This is the tool that gives the tube its radius in a hand-powered draw bender. The tube is pulled round it past a standing counter die.

Datum: the die's axis on the machine bed. The bend starts at 0 degrees, on the x axis, and runs anticlockwise.
- Tube 25.4 x 2 mm, mild steel; centre-line radius 76.2 mm, 28 mm above the bed. Bends to 180 degrees, plus 6 for springback.
- The counter die's face stops 1.6 mm outside the tube's centre line. The two dies must not touch.
- A 25.2 mm centre pin passes through. The bed has a 33 mm hole there, and a fixed bush ends 75.6 mm above the bed.
- A 17.8 mm pin at (49, 2) turns the die.
- Turning with it are a hook, at x = 16 to 125 and y = -36 to -64, and a 50 mm post at (-5, -90).
- The tube presses on the die with up to 13.1 kN: 6.1 from the counter die and 7.0 from the hook.
- The die is changed by hand. Dry workshop; 500 a year.

Tube is pressed into the groove every day, so the die is 42CrMo4, nitrided after machining. Hub, groove and bore are turned. The unused part of the rim is then milled away and the pin hole reamed.

The groove fits the 25.4 mm tube at 76.2 mm radius. The rim stops at 74.6 mm, 1.6 mm short of the tube's centre line, which leaves 3.2 mm to the counter die. The rim is 40 mm high, with 7.4 mm of steel above and below the groove.

The grooved rim runs from -22 to 215 degrees and so covers the whole bend with some to spare. The rest must be open: the post reaches to 65 mm from the axis, and the hook swings inside the rim's circle.

The hub is 42 mm across, so it stands on the bed round the 33 mm hole. Its 69 mm height still slides in under the bush. On the centre pin it bears with 13,100 / (25.4 x 69) = 7.5 N/mm². The 18 mm pin hole leaves 5.5 mm behind the groove.

The part in OpenSCAD (millimetres):

```openscad
// Bending die.

$fn = 96;

EDGE = 0.5;
CENTRE_D = 25.4;
PIN_D = 18;
DIE_HOLES = [[49, 2]];
TUBE_D = 25.4;
BEND_R = 76.2;
TUBE_H = 28;
DIE_GAP = 3.2;
DIE_R = BEND_R - DIE_GAP / 2;
DIE_T = 40;
DIE_ENDS = [215, 338];
DIE_HUB = [42, 69];  // diameter, length
DIE_CORE = 22;
DIE_FILLET = 9;
eps = 0.01;

module holes(d, places) {
    for (p = places)
        translate(p) circle(d = d);
}

module sector(r, start, end, steps = 160) {
    polygon(concat(
        [[0, 0]],
        [for (i = [0:steps])
            let (a = start + (end - start) * i / steps)
            r * [cos(a), sin(a)]]
    ));
}

module plan() {
    difference() {
        // round the inner corners between the core and the sector's ends
        offset(r = -DIE_FILLET) offset(delta = DIE_FILLET) {
            sector(DIE_R, DIE_ENDS[1] - 360, DIE_ENDS[0]);
            circle(DIE_CORE);
        }
        holes(PIN_D, DIE_HOLES);
    }
}

module groove() {
    rotate_extrude($fn = 144)
        translate([BEND_R, 0]) circle(d = TUBE_D, $fn = 64);
}

// chamfered at both ends, filleted where it meets the plate
module hub() {
    r = DIE_HUB[0] / 2;
    h = DIE_HUB[1];
    bottom = TUBE_H - DIE_T / 2;
    top = TUBE_H + DIE_T / 2;
    rotate_extrude()
        polygon(concat(
            [[0, 0], [r - EDGE, 0], [r, EDGE]],
            [for (a = [180:-15:90])
                [r + EDGE + EDGE * cos(a), bottom - EDGE + EDGE * sin(a)]],
            [for (a = [270:-15:180])
                [r + EDGE + EDGE * cos(a), top + EDGE + EDGE * sin(a)]],
            [[r, h - EDGE], [r - EDGE, h], [0, h]]
        ));
}

module die() {
    difference() {
        union() {
            difference() {
                translate([0, 0, TUBE_H - DIE_T / 2])
                    linear_extrude(DIE_T) plan();
                translate([0, 0, TUBE_H]) groove();
            }
            hub();
        }
        translate([0, 0, -eps])
            cylinder(d = CENTRE_D, h = DIE_HUB[1] + 2 * eps);
    }
}

die();
```
